A hot brass platen hangs under an aluminium flange, and we want a heat shield between them.

Datum is the flange's underside, on its axis. The flange is 63 mm across. Three steel standoffs sit on a 48 mm circle, evenly spaced. Directly below the datum each has a neck 7.8 mm across and 6.2 mm long, then a shoulder 10 mm across. The platen's back is 27.2 mm below the datum and runs at 240 °C, with a cut-out at 260 °C.

The standoffs carry the 483 N weld force and the screws' tension. Your part must take neither, hot or cold. The slide stops hard several times a minute, at any tilt. 24 a year.

PTFE withstands 260 °C and conducts heat poorly, but it creeps under steady load. The shield is therefore a loose disc that no force passes through.

It is turned to 63 mm, matching the flange, and is 6 mm thick. The necks leave 6.2 mm, so 0.2 mm stays free. A rise of 150 K thickens the disc by about 6 × 0.00013 × 150 = 0.12 mm, and it still is not clamped.

Three 8.5 mm holes on the 48 mm circle pass the 7.8 mm necks. The disc rests on the 10 mm shoulders and cannot fall at any tilt. The holes leave 0.35 mm of play all round. The disc would first touch the necks at the holes' inner edges, at 24 − 4.25 = 19.75 mm radius, so this absorbs a mean rise of about 0.35 / (19.75 × 0.00013) = 136 K. A hotter disc presses on them sideways, but still takes neither the weld force nor the screws' tension.

The 21 mm of air below it does the rest of the insulating.

The part in CadQuery (millimetres):

```python
"""Insulator. A heat shield that lies on the standoffs' shoulders; neither the screws' pull nor the weld force passes through it. z = 0 is its underside, on the shoulders, 6.2 below the flange's underside."""

import cadquery as cq

DISC_D = 63
INSULATOR_T = 6
PLATEN_PCD = 48
INSULATOR_HOLE = 8.5

result = (
    cq.Workplane("XY")
    .circle(DISC_D / 2)
    .extrude(INSULATOR_T)
    .faces(">Z")
    .workplane(origin=(0, 0, 0))
    .polarArray(PLATEN_PCD / 2, 90, 360, 3)
    .hole(INSULATOR_HOLE)
)
```
